The drive wheel of a transport robot hangs on a trailing arm, a 12 mm steel plate whose front end is rounded to 26 mm radius about the pivot. This part gives the arm its bearing length there. A fixed 16 mm pin passes through it, held in two lugs whose inner faces are 61 mm apart, with the arm midway between them. The pin runs in two flanged bronze bushes, 20 mm outside and 20 mm long, with flanges 2 mm thick and 26 mm across.

The wheel stands 64 mm to the outside of the arm and 170 mm behind the pin. It pushes up with as much as 480 N while the arm swings 4.5° each way. The pin lies 60 mm above the floor. The robot's other wheels are swivel casters, so in a turn the two drive wheels alone hold it sideways. Floors are dusty and sometimes wet. Yearly need: 400.

The twist from the wheel decides the length. 480 N at 64 mm twists the joint with 31 N m, and the farther apart the bushes stand, the less each one carries. Between the lugs there are 61 mm. Two flanges take 4 mm and I leave 0.5 mm of play at each end, so the boss is 56 mm long. With the bushes pressed in from both ends their centres are 36 mm apart, and each carries about 0.85 kN, or 2.7 MPa on 16 × 20 mm, from the upward push alone. In a hard turn on a dry floor, at a friction of 0.7, the floor also pushes the wheel sideways with 336 N. That twists the joint with 57 N m about the upright axis, and its 60 mm below the pin add up to 20 N m to the 31. Each bush then carries about 2.1 kN, or 6.6 MPa, still under the 10 MPa or so that sintered bronze takes in slow movement.

The outside is 32 mm. That backs the whole 26 mm flange, leaves a 6 mm wall round the bushes, and still leaves nearly 10 mm of arm plate round the hole.

It is a plain ring turned from mild steel bar, which welds well to the arm. The 20 mm bore is reamed after welding, as the heat would spoil a press fit made before.

CAD program (FreeCAD, mm):

```python
"""Pivot boss."""

import FreeCAD as App
import Part
from FreeCAD import Vector

BUSH_OD = 20
BOSS_D = 32
BOSS_L = 56


def turned(points):
    """Revolves (radius, height) corners about the Z axis."""
    corners = [Vector(r, 0, z) for r, z in points]
    face = Part.Face(Part.makePolygon(corners + corners[:1]))
    return face.revolve(Vector(0, 0, 0), Vector(0, 0, 1), 360)


def ring_profile(bore, d, length, c):
    a, b = bore / 2, d / 2
    return [(a + c, 0), (b - c, 0), (b, c), (b, length - c), (b - c, length), (a + c, length), (a, length - c), (a, c)]


bore = BUSH_OD
d = BOSS_D
length = BOSS_L
edge = 0.5

result = turned(ring_profile(bore, d, length, edge))
Part.show(result)
```
